Each track roller of a small carrier turns on a fixed 20.01 mm axle, and this part holds the axle's inner end against the outside of the hull, where grit and water are constant. With the axle's axis as datum, the axle ends 1 mm from the hull's side and has a 10 mm cross hole, 10 mm from that side, above a flat on its underside; the roller's seal ring starts 24 mm from the side, and some of that must stay free for shims. The part may not hang below the hull's floor, 17 mm under the axis, and carries up to 2.5 kN upward. Fitters must be able to drop the roller out from below without opening the hull; 240 are needed a year.

The load pushes the axle up, so an open-bottomed seat carries it directly and the roller still drops out. A block of S355, laser cut and 20 mm thick, is welded to the hull's side; 4 mm remain for shims.

The notch is 20.3 mm wide, which lets axles enter two welded parts that don't line up perfectly. Its round top is placed so that the axle touches at the crown. With the axle's cross hole taken off, 19 - 10 = 9 mm of its length bears there, with 2.5 kN / 9 mm = 278 N/mm. The radii of 10.005 and 10.15 mm act like a roller of 700 mm radius on a flat, so the contact is a strip about 3 mm wide, and by Hertz the pressure peaks at √(278 x 115 000 / (π x 700)) = 120 MPa. That is about a third of the steel's yield strength of 345 MPa. The mouth flares by 2 mm a side to lead the axle in.

An M8 thread runs down from the top edge into the notch, in the middle of the thickness and so in line with the cross hole. A screw from below holds the axle up and stops it turning. Above the crown 20 mm of steel give it ample thread. The block is 50 mm wide and ends 9 mm below the axis.

The model, in build123d:

```python
"""Inner saddle."""

from build123d import *

ROLLER_BEARING = (20, 47, 14)
SHAFT_PRESS = 0.01
AXLE_D = ROLLER_BEARING[0]
SADDLE_W = 50
SADDLE_Z0 = -9
SADDLE_Z1 = 30
SADDLE_NOTCH = 20.3
INNER_SADDLE_T = 20
ROLLER_AXLE_D = AXLE_D + SHAFT_PRESS


def outline(points, radius=0):
    """A flat face through the points, its corners rounded."""
    if sum(a[0] * b[1] - a[1] * b[0] for a, b in zip(points, points[1:] + points[:1])) < 0:
        points = points[::-1]
    with BuildSketch() as face:
        Polygon(*points, align=None)
        if radius:
            fillet(face.vertices(), radius)
    return face.sketch


def both_halves(points):
    return points + [(-x, y) for x, y in reversed(points)]


def saddle(t):
    """About the roller's axis, y up; the axle is laid in from below and carries the saddle on its top."""
    x, lead = SADDLE_NOTCH / 2, 2
    crown = ROLLER_AXLE_D / 2 - x
    with BuildPart() as block:
        with BuildSketch():
            add(outline(both_halves([(SADDLE_W / 2, SADDLE_Z0), (SADDLE_W / 2, SADDLE_Z1)]), 4))
            add(outline(both_halves([(x + lead, SADDLE_Z0), (x, SADDLE_Z0 + lead), (x, crown)])), mode=Mode.SUBTRACT)
            with Locations((0, crown)):
                Circle(x, mode=Mode.SUBTRACT)
        extrude(amount=t / 2, both=True)
    return block.part


with BuildPart() as block:
    add(saddle(INNER_SADDLE_T))
    with Locations(Plane.XZ):
        Hole(8 / 2)

result = block.part
```
